- One of two pointers on a dividing head's index plate. Set apart at a chosen angle, they show the operator how many holes to count.
- Datum: plate axis and the plate's front face.
- Hub to turn on: 39.96 mm diameter.
- Plate: 160 mm across, with 3 mm holes on circles of 51 to 75 mm radius. The part's counting edge must be radial and pass every circle.
- The other pointer lies beneath, from 0 to 4 mm off the plate. It has an M3 thread at 31 mm radius for a screw with a 5.6 mm head. The angle between the two must adjust over 180 degrees and lock there.
- A wave spring, 51 mm outside, presses on this part from the front for friction. The circlip that retains it starts 6.7 mm off the plate.
- The crank sweeps past 12 mm off the plate.
- Finger loads only; oily hands and coolant. 120 a year.

Only friction and fingers load this part, so flat sheet is enough. I use 1.5 mm stainless 304, laser cut and tumbled. It won't rust under wet hands, and it leaves room for the spring and its retainer under the crank.

The shape is a ring with one blade. The ring has a 40.3 mm hole, which turns freely on the hub. The blade is 10 mm wide and lies wholly on one side of a radius, so its edge points exactly at the axis. It reaches 79 mm, past the outermost holes at 76.5 mm but inside the plate's 80 mm edge.

A curved slot, 3.3 mm wide at 31 mm radius, lets the M3 screw travel 180 degrees. Its inner edge is at 29.4 mm, outside the spring's 25.5 mm, so the spring always presses on solid metal. The ring's outer radius of 38 mm leaves over 5 mm beyond the slot.

The part in FreeCAD (millimetres):

```python
"""Outer sector arm. Its back is at z = 0, which lies 4 mm off the plate's front face."""

from math import cos, radians, sin, sqrt

import FreeCAD as App
import Part
from FreeCAD import Vector


def polar(r, angle):
    return Vector(r * cos(radians(angle)), r * sin(radians(angle)), 0)


PLATE_HUB_D = 40
ARM_TS = (4, 1.5)
ARM_RING_R = 38
ARM_L = 79
ARM_W = 10
ARM_SCREW_R = 31


def arm_outline(side):
    """A sector arm: a ring, and a blade whose working edge lies on +x."""
    r = 2  # blade corners
    m = r * (1 - sqrt(0.5))
    p1 = Vector(ARM_RING_R, 0, 0)
    p2 = Vector(ARM_L - r, 0, 0)
    p3 = Vector(ARM_L, side * r, 0)
    p4 = Vector(ARM_L, side * (ARM_W - r), 0)
    p5 = Vector(ARM_L - r, side * ARM_W, 0)
    p6 = Vector(sqrt(ARM_RING_R**2 - ARM_W**2), side * ARM_W, 0)
    outer = Part.Wire([
        Part.LineSegment(p1, p2).toShape(),
        Part.Arc(p2, Vector(ARM_L - m, side * m, 0), p3).toShape(),
        Part.LineSegment(p3, p4).toShape(),
        Part.Arc(p4, Vector(ARM_L - m, side * (ARM_W - m), 0), p5).toShape(),
        Part.LineSegment(p5, p6).toShape(),
        Part.Arc(p6, Vector(-ARM_RING_R, 0, 0), p1).toShape(),
    ])
    hub = Part.Wire([Part.Circle(Vector(0, 0, 0), Vector(0, 0, 1), PLATE_HUB_D / 2 + 0.15).toShape()])
    wires = [outer, hub]
    if side < 0:  # slot for the lock screw
        w = 3.3 / 2
        a1, a2, a3 = [polar(ARM_SCREW_R + w, a) for a in (90, 180, 270)]
        b1, b2, b3 = [polar(ARM_SCREW_R - w, a) for a in (90, 180, 270)]
        wires.append(Part.Wire([
            Part.Arc(a1, a2, a3).toShape(),
            Part.Arc(a3, Vector(w, -ARM_SCREW_R, 0), b3).toShape(),
            Part.Arc(b3, b2, b1).toShape(),
            Part.Arc(b1, Vector(w, ARM_SCREW_R, 0), a1).toShape(),
        ]))
    return Part.makeFace(wires, "Part::FaceMakerBullseye")


result = arm_outline(-1).extrude(Vector(0, 0, ARM_TS[1]))
Part.show(result)
```
